Welding current must not pass from a torch clamp into the machine that carries it. The two are joined by one M6 screw, and your part keeps that screw and its steel washer away from the clamp. A separate insulating washer already lies between clamp and machine.

Start from the floor of the recess in the clamp. The recess is 18 mm wide and 4 mm deep. From its floor a 10 mm hole goes on through 4 mm of clamp and then 2 mm of insulating washer, up to the machine's aluminium arm. The steel washer is 12 mm across.

The screw pulls with about 3 kN, so that friction holds the torch's angle, and it is loosened and tightened often. Expect up to 100 V, warmth from the arc and metal dust. 200 a year.

Heat and steady clamping rule out ordinary thermoplastics, which would creep and let the torch sag. Phenolic laminate stays hard, and I turn the bush from thick sheet, so that its layers lie across the screw.

A flange of 17.8 mm fills the recess, so the steel washer has 3 mm to the clamp all round. The flange is 2.5 mm thick. The washer overlaps solid clamp only between 10 and 12 mm diameter, about 35 mm², so 3 kN presses there with some 87 MPa. The laminate should take that flatwise, but I want it tested over many tightenings.

The sleeve, 9.9 mm outside with a 6.1 mm bore, runs 5.7 mm on from the flange. That carries it through the clamp and well into the insulating washer, so the screw sees no bare metal. It stops 0.3 mm short of the arm, so the screw squeezes the clamp and not the sleeve.

CAD program (build123d, mm):

```python
"""Insulating bush. z = 0 is the flange's face under the steel washer; the recess floor is at z = 2.5, and +z points to the arm."""

from build123d import *

UP = (0, 0, 1)
DOWN = (0, 0, -1)
BASE = (Align.CENTER, Align.CENTER, Align.MIN)


def frame(origin, z=UP, x=None):
    """A place with its z, and if need be its x, along the given ways."""
    return Plane(origin, x_dir=x, z_dir=z).location


def outline(*corners, on=Plane.XY):
    """A sketch through corners (a, b); a third number is a radius there, or a chamfer if it is negative."""
    if sum(p[0] * q[1] - p[1] * q[0] for p, q in zip(corners, corners[1:] + corners[:1])) < 0:
        corners = corners[::-1]
    with BuildSketch(on) as sketch:
        Polygon(*[c[:2] for c in corners], align=None)
        for a, b, size in (c for c in corners if len(c) == 3):
            corner = sketch.vertices().sort_by_distance((a, b, 0))[0]
            fillet(corner, size) if size > 0 else chamfer(corner, -size)
    return sketch.sketch


def turned(*corners):
    """The body of revolution about z of a profile (radius, z)."""
    revolve(outline(*corners, on=Plane.XZ), Axis.Z)


def rod(points, way, d, length, mode=Mode.ADD):
    with Locations(*[frame(p, way) for p in points]):
        Cylinder(d / 2, length, align=BASE, mode=mode)


def cone(points, way, d0, d1, length):
    with Locations(*[frame(p, way) for p in points]):
        Cone(d0 / 2, d1 / 2, length, align=BASE, mode=Mode.SUBTRACT)


def deeper(points, way, depth):
    return [Vector(p) + Vector(way) * depth for p in points]


def drilled(points, way, d, depth, blind=False):
    rod(points, way, d, depth, Mode.SUBTRACT)
    if blind:
        cone(deeper(points, way, depth), way, d, 0, 0.3 * d)


with BuildPart() as part:
    turned((0, 0), (8.9, 0, -0.3), (8.9, 2.5), (4.95, 2.5), (4.95, 8.2, -0.3), (0, 8.2))
    drilled([(0, 0, 8.2)], DOWN, 6.1, 8.2)

result = part.part
```
